Design the lower half of the cap that protects a 5.8 GHz antenna on a racing quadcopter. It sits at the top of a stiff coax stem and is the first thing to hit the ground in a roll-over.

Heights run up the stem from the cap's lower end. The stem is 4 mm in diameter. Three loops of 0.8 mm copper wire spring from it at 10 mm and reach 14.4 mm from the axis at that height; they must not be touched. The upper half is a dome whose rim sits at 11 mm, 34.6 mm outside and 32.2 mm inside. The two halves are joined for good, after the wires are soldered, and rain must stay out. It must let radio waves through and weigh little. 2,000 a year.

Radio waves have to pass, so it must be a plastic without conducting filler. ABS moulds thinly, takes knocks and glues well to itself.

I make it a shallow dish, 34.6 mm across to match the dome, with a wall of about 1.2 mm. It curves down to a neck 8.2 mm across. The neck's 4.2 mm bore surrounds the stem over 6.2 mm of length, with 0.1 mm all round for glue at its lower end and 0.15 mm at its top, so that a sideways blow is spread along the joint.

At the seam a lip rises 1.5 mm inside the dome's rim. It centres the two halves and leaves 0.12 mm all round for glue, which also closes the path for rain. The inside of the lip is 29.8 mm across at its foot, so the copper loops clear it by 0.5 mm.

Nothing is undercut, so one plain core forms the lip, the inside and the bore, without slides. But in the bore and inside the lip ABS shrinks tight onto the core, and straight faces would drag on it. So both open upward by 0.5° a side: the bore from 4.2 mm at its lower end to 4.3 mm at its top, and the inside of the lip from 29.8 mm at its foot to 29.85 mm at its edge.

The model, in FreeCAD:

```python
"""Antenna dish."""

import math

import FreeCAD as App
import Part
from FreeCAD import Vector

STEM_D = 4
CAP_D = 34.6
CAP_WALL = 1.2
CAP_SEAM = 11
NECK_D = 8.2
NECK_H = 5
CAP_PLAY = 0.12                                 # glue line between dish and dome
SLOPE = 0.0087                                  # 0.5° a side, where ABS shrinks onto the core


def polyline(*points):
    return Part.makePolygon([Vector(x, 0, z) for x, z in points])


def radius_arc(start, end, radius):
    """Short arc in the XZ plane, bulging left of start-end for a positive radius."""
    (x1, z1), (x2, z2) = start, end
    dx, dz = x2 - x1, z2 - z1
    length = math.hypot(dx, dz)
    sagitta = abs(radius) - math.sqrt(radius ** 2 - (length / 2) ** 2)
    k = math.copysign(sagitta, radius) / length
    middle = Vector((x1 + x2) / 2 - k * dz, 0, (z1 + z2) / 2 + k * dx)
    return Part.Arc(Vector(x1, 0, z1), middle, Vector(x2, 0, z2)).toShape()


r, neck, bore = CAP_D / 2, NECK_D / 2, STEM_D / 2 + 0.1
profile = Part.Wire([
    polyline((neck, NECK_H), (neck - 0.2, 1.2), (neck - 1.1, 0), (bore, 0),
             (bore + SLOPE * (NECK_H + CAP_WALL), NECK_H + CAP_WALL), (neck, NECK_H + CAP_WALL)),
    radius_arc((neck, NECK_H + CAP_WALL), (r - CAP_WALL - 1.2, CAP_SEAM - 1.3), -45),
    polyline((r - CAP_WALL - 1.2, CAP_SEAM - 1.3), (r - CAP_WALL - 1.2 + SLOPE * 2.8, CAP_SEAM + 1.5),
             (r - CAP_WALL - CAP_PLAY - 0.06, CAP_SEAM + 1.5),
             (r - CAP_WALL - CAP_PLAY, CAP_SEAM), (r, CAP_SEAM)),
    radius_arc((r, CAP_SEAM), (r - 1.6, CAP_SEAM - 2.4), 2.8),
    radius_arc((r - 1.6, CAP_SEAM - 2.4), (neck, NECK_H), 45),
])
dish = Part.Face(profile).revolve(Vector(0, 0, 0), Vector(0, 0, 1), 360)

result = dish
Part.show(result)
```
